Between a litter box's bowl and each of its side pods turns a coupling that carries the bowl and keeps dust out of the pod. Take the pod's inner face as zero, outward positive, in mm. The pod has a recess of 142 diameter down to 8, and in its middle a dish of 42 diameter down to 15.5, where a bush flange stands at 14 behind a felt ring 31 across and 3.2 thick. A steel axle, 19.85 in diameter, starts at -0.7; its first 11.2 are a square of 14.5 with a groove through the corners, and it floats 0.7 each way. The bowl brings a key 84 x 76 with 8 mm corners, about 6.6 high, which ends at -0.7 and must slide in and out from the mouth's side. The key's end edges are rounded by 1.25. The bowl turns over to empty, so a shoulder screw goes through the key into an M10 thread in the axle's end and locks it. A cat on the bowl's lip puts 18 N m and about 90 N on the coupling. 60,000 are needed a year.

Torque has to pass from a large plastic key to a small steel square. I mould the hub over the axle in PA6-GF30: the plastic grips all four flats without play and fills the groove, so the axle can't pull out.

The disc is 139 across, 2.5 thick, with a rim that reaches to 6.5. That leaves 1.5 all round and 1.5 to the recess's floor, of which the float may use 0.7. The narrow way round the rim is the first dust barrier. The 26 mm socket ends at 11.5 and squeezes the felt from 3.2 to 2.5, which is the second. If the float takes the hub 0.7 toward the bowl, that gap grows to 3.2 and the felt only just touches. Ribs run from the socket to the rim.

On the bowl's side stands a channel 6.3 high with walls 3.4 thick. It gives the key 0.15 on each side, is closed at the end away from the mouth so that the bowl rests there, and flares at its open end to lead the key in. Toward the mouth the channel holds nothing: with the bowl upside down, only the screws into the axles keep it from sliding out.

CAD program (build123d, mm):

```python
"""Hub. The dark disc between bowl and pod, moulded over its axle. Its rim runs in the pod's recess as a dust labyrinth.

Its channel takes the bowl's key, and is open toward the mouth, +y."""

import functools
import math
from build123d import *

def sin(angle):
    return math.sin(math.radians(angle))


def cos(angle):
    return math.cos(math.radians(angle))


def tan(angle):
    return math.tan(math.radians(angle))


def polar(radius, angle, centre=(0, 0)):
    return (centre[0] + radius * cos(angle), centre[1] + radius * sin(angle))


def bearing(start, end):
    return math.degrees(math.atan2(end[1] - start[1], end[0] - start[0]))


WALL = 2.5  # thickness of the disc
RIB = 1.6
COVE, ROOT = WALL / 2, WALL / 4  # radii of inside corners: between walls, and at the roots of ribs and bosses
DRAFT = 1
RIB_DRAFT = 0.6
KEY = (84, 76)
KEY_CORNER = 8
KEY_PLAY = 0.15
DISH_R = 21
HUB_R, HUB_Z, HUB_RIM, HUB_END, SOCKET_D = 69.5, -0.7, 6.5, 11.5, 26
RAIL_HIGH, RAIL_T = 6.3, 3.4  # the hub's channel for the bowl's key
AXLE_D = 20
AXLE_TAIL = 12
AXLE_PLAY = 0.15
AXLE_FLATS, MASTER_FLAT = 14.5, 6.25  # squares for hub and gear; one flat lies nearer to the axis, so that the gear goes on one way only
ANCHOR_D, ANCHOR_Z, ANCHOR_W = 17, 4.5, 3  # a groove through the corners, which the hub's plastic fills
TAIL_BUSH = (12, 14, 9, 20, 1)
CIRCLIP_T, GROOVE_D, GROOVE_W = 1, 11.5, 1.1  # DIN 471 12 x 1
BRIDGE_Z = 46
AXLE_START, AXLE_END, AXLE_FLOAT = HUB_Z, 57.5, 0.7  # it floats this far each way, for the mouldings' tolerances
AXLE_SHOULDER = BRIDGE_Z - TAIL_BUSH[4] - AXLE_FLOAT
CIRCLIP_Z = BRIDGE_Z - TAIL_BUSH[4] + TAIL_BUSH[2] + AXLE_FLOAT
OUTPUT_Z = 26.3


def peg(at, d, z0, z1, draft=RIB_DRAFT):
    """A round boss or cored hole, d across at z0, that narrows toward z1 (or widens, with a negative draft)."""
    plane, high = Plane((*at, z0), z_dir=(0, 0, z1 - z0)), abs(z1 - z0)
    return Solid.make_cone(d / 2, d / 2 - high * tan(draft), high, plane) if draft else Solid.make_cylinder(d / 2, high, plane)


def outline(size, corner=0):
    """A rectangle with rounded corners; a corner of half its height makes it oblong."""
    with BuildSketch() as shape:
        if not corner:
            Rectangle(*size)
        elif corner > size[1] / 2 - 0.01:
            SlotOverall(*size)
        else:
            RectangleRounded(*size, corner)
    return shape.wire()


def grown(size, by):
    return (size[0] + 2 * by, size[1] + 2 * by)


def slab(at, size, z0, z1, draft=RIB_DRAFT, corner=0, turn=0):
    """A rib, pad or pocket of that size at z0, that narrows toward z1 (or widens, with a negative draft)."""
    lean = abs(z1 - z0) * tan(draft)
    ends = ((z0, outline(size, corner)), (z1, outline(grown(size, -lean), corner and corner - lean)))
    return Solid.make_loft([Location((*at, z), (0, 0, turn)) * wire for z, wire in ends], ruled=True)


def rib(start, end, z0, z1, thick=RIB):
    middle = ((start[0] + end[0]) / 2, (start[1] + end[1]) / 2)
    return slab(middle, (math.dist(start, end), thick), z0, z1, turn=bearing(start, end))


def block(x, y, z):
    """A plain box between the given pairs of coordinates."""
    return Solid.make_box(*(abs(b - a) for a, b in (x, y, z)), Plane((min(x), min(y), min(z))))


def lying(shape, z):
    """The edges that lie flat at that height."""
    return shape.edges().filter_by(lambda edge: all(abs((edge @ t).Z - z) < 1e-4 for t in (0, 0.3, 0.7)))


def eased(solid, z, radius):
    """A pad or pocket with its edges at that height rounded."""
    return solid.fillet(radius, lying(solid, z)) if radius else solid


def root_section(half, high, draft, radius):
    """Half the section of a boss or rib that is half wide at its foot, y = 0, where a fillet runs out into the floor."""
    with BuildSketch() as section:
        Polygon((0, -0.5), (half + radius + 0.1, -0.5), (half + radius + 0.1, -0.02), (half, -0.02), (half - high * tan(draft), high), (0, high), align=None)
        fillet(section.vertices().sort_by_distance((half, 0))[0], radius)
    return section.face()


def rooted_rib(start, end, floor, top, thick=RIB, radius=ROOT):
    """A rib with a fillet along each side of its root."""
    long, high = math.dist(start, end), abs(top - floor)
    with BuildPart() as bar:
        with BuildSketch(Plane.YZ):
            add(root_section(thick / 2, high, RIB_DRAFT, radius))
            mirror(about=Plane.YZ)
        extrude(amount=long)
        add(slab((long / 2, 0), (long, 20), -0.5, high + 1), mode=Mode.INTERSECT)
    return Plane((*start, floor), x_dir=polar(1, bearing(start, end)), z_dir=(0, 0, top - floor)) * bar.part


def flats(z0, z1, master, play=0):
    """The room between four flats of the axle; the one toward +y stands at master."""
    half = AXLE_FLATS / 2 + play
    return block((-half, half), (-half, master + play), (z0, z1))


@functools.cache
def axle_body():
    """The stub axle without its bore. z = 0 is the end that lies flush in the hub."""
    shoulder, end, groove = AXLE_SHOULDER - AXLE_START, AXLE_END - AXLE_START, CIRCLIP_Z - AXLE_START
    with BuildPart() as axle:
        add([peg((0, 0), AXLE_D - AXLE_PLAY, 0, shoulder, 0), peg((0, 0), AXLE_TAIL - AXLE_PLAY, shoulder, end, 0)])
        rims = axle.edges().filter_by(GeomType.CIRCLE).group_by(Axis.Z)
        chamfer([rims[1].sort_by(SortBy.RADIUS)[-1], rims[2][0]], 0.5)
        for d, z, wide in ((GROOVE_D, groove + CIRCLIP_T - GROOVE_W, GROOVE_W), (ANCHOR_D, ANCHOR_Z, ANCHOR_W)):
            add(peg((0, 0), AXLE_D + 2, z, z + wide, 0) - peg((0, 0), d, z, z + wide, 0), mode=Mode.SUBTRACT)
        for span, master in zip(axle_flats(), (AXLE_FLATS / 2, MASTER_FLAT)):
            add(peg((0, 0), AXLE_D + 2, *span, 0) - flats(*span, master), mode=Mode.SUBTRACT)
    return axle.part


def axle_flats():
    return ((0, HUB_END - 1 - AXLE_START), (OUTPUT_Z - AXLE_START, AXLE_SHOULDER - AXLE_START))


back, top = HUB_Z + WALL, HUB_Z - RAIL_HIGH
wide, long = grown(KEY, KEY_PLAY)
outer = wide / 2 + RAIL_T
with BuildPart() as hub:
    add(peg((0, 0), 2 * HUB_R, HUB_Z, HUB_RIM, DRAFT))
    add(eased(peg((0, 0), 2 * HUB_R - 4, HUB_RIM, back, DRAFT), back, COVE), mode=Mode.SUBTRACT)
    add(peg((0, 0), SOCKET_D, HUB_END, back, -DRAFT))
    fillet(lying(hub, back).sort_by(SortBy.LENGTH)[0], COVE)
    add([rooted_rib(polar(SOCKET_D / 2 - 1, a), polar(HUB_R - 1, a), back, HUB_RIM - 0.3) for a in range(0, 360, 30)])
    add([rib(polar(SOCKET_D / 2 - 1, a), polar(DISH_R - 2, a), back, HUB_END - 1.5, 2) for a in range(15, 360, 60)])
    rails = slab((0, -RAIL_T / 2), (2 * outer, long + RAIL_T), HUB_Z, top, corner=RAIL_T)
    lead_in = Solid.make_loft([Pos(0, long / 2, z) * Wire.make_polygon([(-wide / 2 - 2.2 - more, 1), (-wide / 2 + 1 - more, -7), (wide / 2 - 1 + more, -7), (wide / 2 + 2.2 + more, 1)]) for z, more in ((HUB_Z, 0), (top, 0.1))], ruled=True)
    add(rails.cut(slab((0, 10), (wide, long + 20), HUB_Z, top, -RIB_DRAFT, KEY_CORNER / 2), lead_in))
    fillet(hub.faces().filter_by(Plane.XY).group_by(Axis.Z)[1][0].inner_wires()[0].edges(), COVE)
    add(Pos(0, 0, AXLE_START) * axle_body(), mode=Mode.SUBTRACT)

result = hub.part
```
